Design the rear lid of an exoskeleton's electronics tray, which also carries the therapist's controls and handles. Seen from behind, x is from the centreline and z from the tray's lower edge, in mm. The tray is 140 x 448, with M4 tapped holes at x ±63, z 11, 64, 136, 204, 298 and 441. Two handles stand at x ±50, each on M6 screws at z 43 and 213, and take 300 N each in any direction, on a grip 58 out from the lid. Also fitted:

- stop button for a 16.2 hole at (38, 298)
- snap-in switch, 19.2 x 12.9, at (-30, 263)
- M12 socket at (36, 343)
- sounder behind (28, 399)
- M5 battery thumb screws at (±52, 393)
- a cord holder on M4 screws at (-12, 414) and (-12, 436)

It is used indoors and wiped down; 100 a year.

Nearly all of this part is holes in a flat face, so it is laser-cut sheet. I choose 5052 at 3 mm: stiff enough between the screws, and thick enough for M4 threads for the cord holder.

The handles are the real load. Their feet are 13 mm inside the edge screws, so a straight pull goes into the tray's walls over a short width of sheet instead of bowing the middle. A sideways pull also tips the feet, with 300 N x 58 mm = 17.4 N m on each handle, and that does bend the middle. How far the sheet gives under a 300 N sideways pull, and whether it springs back, is to be tested.

The battery screws are undone at every pack change, and 3 mm of aluminium thread would soon wear. They get self-clinching steel nuts M5, pressed into 6.4 mm holes. The sounder speaks through four slots of 28 x 3.5 mm. Left open, they would let a wet cloth press fluid through to the electronics. So I close them from behind with a waterproof acoustic membrane, 36 mm wide and 32 mm high. The slots take up 28 x 24.5 mm, which leaves a rim of at least 3.7 mm all round for the glue. The membrane goes on after anodising.

The large openings are cut with the outline. The clinch-nut and tapped holes are finished in a jig. The corners are rounded to 6 mm, and the lid is anodised.

The model, in CadQuery:

```python
"""Lid of the electronics tray, seen from behind. Y is the brief's z plus 122; Z = 0 is the face on the tray."""

import cadquery as cq

SPINE_HALF = 70
SPINE_Z = (44, 570)
LID_T, LID_FOOT, BELT_Z, SIDE_Z = 3, 122, (186, 258), 326  # BELT_Z and SIDE_Z are heights of lid screws
LID_SCREWS = [(x, z) for x in (-63, 63) for z in (133, *BELT_Z, SIDE_Z, 420, 563)]
COMPUTER_AT = 505
SOUNDER_AT = (28, 16)
STOP_BUTTON_AT, SWITCH_AT, CORD_SOCKET_AT = (38, 420), (-30, 385), (36, 465)
CORD_HOLDER_AT = (-12, 548)
CORD_SCREWS = (-12, 10)
HANDLE_X = 50
HANDLE_Z = (165, 335)
PACK_LOCK = (52, 515)
CLEAR = {3: 3.4, 4: 4.5, 5: 5.5, 6: 6.6, 8: 9}
CLINCH_HOLE = 6.4  # for a self-clinching nut M5

HANDLE_SCREWS = [(side * HANDLE_X, z) for side in (1, -1) for z in HANDLE_Z]
HOLDER_SCREWS = [(CORD_HOLDER_AT[0], CORD_HOLDER_AT[1] + z) for z in CORD_SCREWS]
SOUNDER_SLOTS = [(SOUNDER_AT[0], COMPUTER_AT + SOUNDER_AT[1] + y) for y in (-10.5, -3.5, 3.5, 10.5)]

part = (
    cq.Workplane("XY")
    .moveTo(0, (LID_FOOT + SPINE_Z[1]) / 2)
    .rect(2 * SPINE_HALF, SPINE_Z[1] - LID_FOOT)
    .extrude(LID_T)
    .edges("|Z")
    .fillet(6)
)

part = (
    part.faces(">Z")
    .workplane(origin=(0, 0, LID_T))
    .pushPoints(LID_SCREWS)
    .hole(CLEAR[4])
    .pushPoints(HANDLE_SCREWS)
    .hole(CLEAR[6])
    .pushPoints([CORD_SOCKET_AT])
    .hole(12.3)
    .pushPoints([STOP_BUTTON_AT])
    .hole(16.2)  # IEC 60947-5-1 hole for a 16 mm operator
    .pushPoints(SOUNDER_SLOTS)
    .slot2D(28, 3.5)
    .cutThruAll()  # a waterproof acoustic membrane, 36 wide and 32 high, is glued behind these
    .pushPoints([SWITCH_AT])
    .rect(19.2, 12.9)
    .cutThruAll()
    .pushPoints([(side * PACK_LOCK[0], PACK_LOCK[1]) for side in (1, -1)])
    .hole(CLINCH_HOLE)
    .pushPoints(HOLDER_SCREWS)
    .hole(4)
)

result = part
```
